The upper of two parallel plates that form a 2 kg folding quadcopter's body. Datum: x forward, y sideways from the centre line, both sides alike, in mm.

- Arm pivots, M2.5: (-104.5, 40.5) and (102, 68.5). Rear arms swing outward 115° from straight ahead, front arms 122.5° from straight back.
- A clip holds each arm at both ends of its swing, 35 from the pivot. Its M2.5 screws lie 9.5 and 18.7 off the arm's line, outside the sweep; its tail reaches 22.5.
- M3 spacers: (-118.5, 22), (-38, 19), (48.5, 19), (102, 30). M3 deck posts: (-50.5, 17.2), (57, 17.2).
- Upright tabs, 1.5 thick: 4.7 long at x = -48.3, 2.7 and 53.7, y = 23.5; 8 long at (101.5, 35).
- Receiver mast at (113.5, 0), M3 on 16 to 25 circles. A second mast place at (67, 0) has only the two forward slots of that pattern, and a centre hole.
- Folded mounts come in to y = 26.7.
- Clips push up with 36 N.
- Electronics below need access.

The clips and pivots draw most of this outline. Each open arm needs plate over its clip, so four lobes run 40.5 mm out from the pivots along the open arms. Between them the folded motor mounts come in to 26.7 mm, and the waist stops at 25.5 mm.

I rout it from 1.5 mm phenolic laminate: flat, non-conducting, and no tooling to pay for. Hollow corners of the outline have 1.5 mm radii for a 2.5 mm burr, and most windows 0.8 mm for a 1.5 mm one.

Tab slots are 1.54 mm wide for a push fit, and 1.3 mm longer than the tabs because their ends are round. A hatch 90 mm long and up to 30 mm wide opens the middle for the electronics. Three chevrons at the tail pass leads and straps. Diagonal slots let the mast's screws sit anywhere from a 16 to a 25 mm circle. Windows in the lobes and small arrows over the folded arms complete it.

CAD program (CadQuery, mm):

```python
"""Top plate."""

import cadquery as cq

PLATE = 1.5
M25_CLEAR = 2.7
M3_CLEAR = 3.2
SCREW_SLOT = M3_CLEAR
FINE_R = 0.8  # corners of the windows, as the 1.5 mm burr leaves them
COARSE_R = 1.5  # hollow corners of the outlines, for the 2.5 mm burr
TIP_R = 0.6  # outer corners of the plates
REAR_PIVOT, REAR_HEADING, REAR_SWING = (-104.5, 40.5), 0, 115
FRONT_PIVOT, FRONT_HEADING, FRONT_SWING = (102, 68.5), 180, 122.5
TAIL_X, TAIL_NOTCH = -129, (-125, 30.5)
REAR_SHOULDER_XS, REAR_SHOULDER_Y = (-82.5, -68), 50.5
WAIST_XS, WAIST_Y = (-53.5, 62.5), 25.5
FRONT_SHOULDER = (75.5, 77.5)
BROW_X, BROW_YS = 113, (43.5, 29.5)
NOSE = (131, 16)
LOBE_ALONG, LOBE_MOUTH_SIDE = 40.5, 10
LOBE_WINDOW, LOBE_WINDOW_ALONG, LOBE_WINDOW_ACROSS = (22.4, 9.4), 19.4, 1.7
SPACERS = [(-118.5, 22), (-38, 19), (48.5, 19), (102, 30)]
CHEVRON_X, CHEVRON_PITCH, CHEVRON_COUNT = -116, 8.3, 3
CHEVRON_WIDTH, CHEVRON_RAKE, CHEVRON_Y = 4.7, 13.2, 23
ARROW_TIP_XS = (-90.5, 74.5)
ARROW_LENGTH, ARROW_WIDTH, ARROW_HEAD, ARROW_NOTCH = 18, 5.8, 3, 1.5
MAST_XS = (67, 113.5)
STAR_RADII = (8, 12.5)  # diagonal slots for M3 motor and mast patterns, 16 x 19 and 19 x 25
HATCH = [(-30, 10), (-27, 13), (29, 13), (31, 15), (43, 15), (49, 9), (60, 9)]  # left half; its rim lies under the deck
DECK_POSTS = [(-50.5, 17.2), (57, 17.2)]
TAB_SLOT = PLATE + 0.04  # over the sheet as measured
TAB_END_ROOM = 1.3  # a round-ended slot is this much longer than its tab
WEB_X, WEB_Y, WEB_TAB, WEB_TAB_PITCH = 2.7, 23.5, 4.7, 51
NOSE_PLATE_X, NOSE_PLATE_Y, NOSE_TAB = 101.5, 35, 8
CLIP_ALONG = 35
CLIP_SCREWS = (9.5, 18.7)
CLIP_TAIL = 22.5


def both_sides(points):
    """The left-hand points, each followed by its twin on the right."""
    return [(x, side * y) for x, y in points for side in ((1, -1) if y else (1,))]


def outline(left_half):
    """The corners of a symmetric outline, anticlockwise, from its left half listed tail first."""
    return [(x, -y) for x, y in left_half if y] + left_half[::-1]


def turned(angle):
    return cq.Location((0, 0, 0), (0, 0, 1), angle)


class Arm:
    """One fold axis. sense is +1 if the arm opens anticlockwise, seen from above."""

    def __init__(self, pivot, side, heading, sense, swing):
        self.sense, self.swing = sense, swing
        self.x, self.y, self.heading = pivot[0], side * pivot[1], heading

    def frame(self, angle=0):
        """At the pivot, X along the tube, with the arm opened by angle."""
        return cq.Location((self.x, self.y, 0)) * turned(self.heading + self.sense * angle)

    def clips(self):
        """The folded and the open clip, their mouths toward each other."""
        turn = 0 if self.sense > 0 else 180
        return [
            self.frame(angle) * cq.Location((CLIP_ALONG, 0, 0)) * turned(mouth)
            for angle, mouth in ((0, turn), (self.swing, turn + 180))
        ]

    def lobe(self, along, across):
        """A place on the lobe; across counts toward the folded side."""
        return self.frame(self.swing) * cq.Location((along, -self.sense * across, 0))

    def lobe_corner(self, across):
        return self.lobe(LOBE_ALONG, across).toTuple()[0][:2]


ARMS = [
    Arm(REAR_PIVOT, 1, REAR_HEADING, 1, REAR_SWING),  # rear left
    Arm(REAR_PIVOT, -1, REAR_HEADING, -1, REAR_SWING),  # rear right
    Arm(FRONT_PIVOT, 1, FRONT_HEADING, -1, FRONT_SWING),  # front left
    Arm(FRONT_PIVOT, -1, FRONT_HEADING, 1, FRONT_SWING),  # front right
]
REAR_ARMS, FRONT_ARMS = ARMS[:2], ARMS[2:]
CLIP_HOLES = [clip * cq.Location((0, -across, 0)) for arm in ARMS for clip in arm.clips() for across in CLIP_SCREWS]
WEB_TAB_XS = [k * WEB_TAB_PITCH for k in (-1, 0, 1)]


def rounded_outline(corners, inner_r, outer_r):
    """An anticlockwise polygon, one plate thick, with its hollow and its pointed corners rounded."""
    turns = [
        (b[0] - a[0]) * (c[1] - b[1]) - (b[1] - a[1]) * (c[0] - b[0])
        for a, b, c in zip(corners[-1:] + corners, corners, corners[1:] + corners[:1])
    ]
    hollow = [corner for corner, turn in zip(corners, turns) if turn <= 0]
    pointed = [corner for corner, turn in zip(corners, turns) if turn > 0]
    shape = cq.Workplane("XY").polyline(corners).close().extrude(PLATE)
    for group, radius in ((hollow, inner_r), (pointed, outer_r)):
        edges = [shape.edges(cq.selectors.NearestToPointSelector((x, y, PLATE / 2))).val() for x, y in group]
        shape = shape.newObject(edges).fillet(radius)
    return shape


def star_slots(x, angles):
    """Places of the diagonal slots round a motor's or a mast's centre."""
    return [cq.Location((x, 0, 0)) * turned(angle) * cq.Location((sum(STAR_RADII) / 2, 0, 0)) for angle in angles]


rear, front = REAR_ARMS[0], FRONT_ARMS[0]
edge = rounded_outline(outline([
    (TAIL_X, 0), TAIL_NOTCH, rear.lobe_corner(-CLIP_TAIL), rear.lobe_corner(LOBE_MOUTH_SIDE),
    *[(x, REAR_SHOULDER_Y) for x in REAR_SHOULDER_XS], *[(x, WAIST_Y) for x in WAIST_XS],
    (WAIST_XS[1], FRONT_SHOULDER[1]), FRONT_SHOULDER, front.lobe_corner(LOBE_MOUTH_SIDE), front.lobe_corner(-CLIP_TAIL),
    *[(BROW_X, y) for y in BROW_YS], NOSE,
]), COARSE_R, TIP_R)
lobe_window = cq.Workplane("XY").rect(*LOBE_WINDOW).extrude(PLATE).edges("|Z").fillet(FINE_R)
chevron = rounded_outline([
    (0, 0), (CHEVRON_RAKE, -CHEVRON_Y), (CHEVRON_RAKE + CHEVRON_WIDTH, -CHEVRON_Y),
    (CHEVRON_WIDTH, 0), (CHEVRON_RAKE + CHEVRON_WIDTH, CHEVRON_Y), (CHEVRON_RAKE, CHEVRON_Y),
], FINE_R, FINE_R)
arrow = rounded_outline([
    (0, 0), (ARROW_HEAD, -ARROW_WIDTH / 2), (ARROW_LENGTH, -ARROW_WIDTH / 2),
    (ARROW_LENGTH - ARROW_NOTCH, 0), (ARROW_LENGTH, ARROW_WIDTH / 2), (ARROW_HEAD, ARROW_WIDTH / 2),
], FINE_R, FINE_R)
hatch = rounded_outline(outline(HATCH), COARSE_R, COARSE_R)
# the hatch takes the rear star's other half
stars = star_slots(MAST_XS[0], (45, -45)) + star_slots(MAST_XS[1], (45, 135, -135, -45))

plate = (
    edge
    .pushPoints([arm.lobe(LOBE_WINDOW_ALONG, LOBE_WINDOW_ACROSS) for arm in ARMS])
    .cutEach(lambda loc: lobe_window.val().moved(loc))
    .pushPoints(CLIP_HOLES + [arm.frame() for arm in ARMS])
    .circle(M25_CLEAR / 2)
    .cutBlind(PLATE)
    .pushPoints(both_sides(SPACERS + DECK_POSTS) + [(x, 0) for x in MAST_XS])
    .circle(M3_CLEAR / 2)
    .cutBlind(PLATE)
    .pushPoints(both_sides([(WEB_X + x, WEB_Y) for x in WEB_TAB_XS]))
    .slot2D(WEB_TAB + TAB_END_ROOM, TAB_SLOT)
    .cutBlind(PLATE)
    .pushPoints(both_sides([(NOSE_PLATE_X, NOSE_PLATE_Y)]))
    .slot2D(NOSE_TAB + TAB_END_ROOM, TAB_SLOT)
    .cutBlind(PLATE)
    .pushPoints([(CHEVRON_X + k * CHEVRON_PITCH, 0) for k in range(CHEVRON_COUNT)])
    .cutEach(lambda loc: chevron.val().moved(loc))
    .pushPoints(both_sides(zip(ARROW_TIP_XS, (REAR_PIVOT[1], FRONT_PIVOT[1]))))
    .cutEach(lambda loc: arrow.val().moved(loc))
    .cut(hatch)
    .pushPoints(stars)
    .slot2D(STAR_RADII[1] - STAR_RADII[0] + SCREW_SLOT, SCREW_SLOT)
    .cutBlind(PLATE)
)

result = plate
```
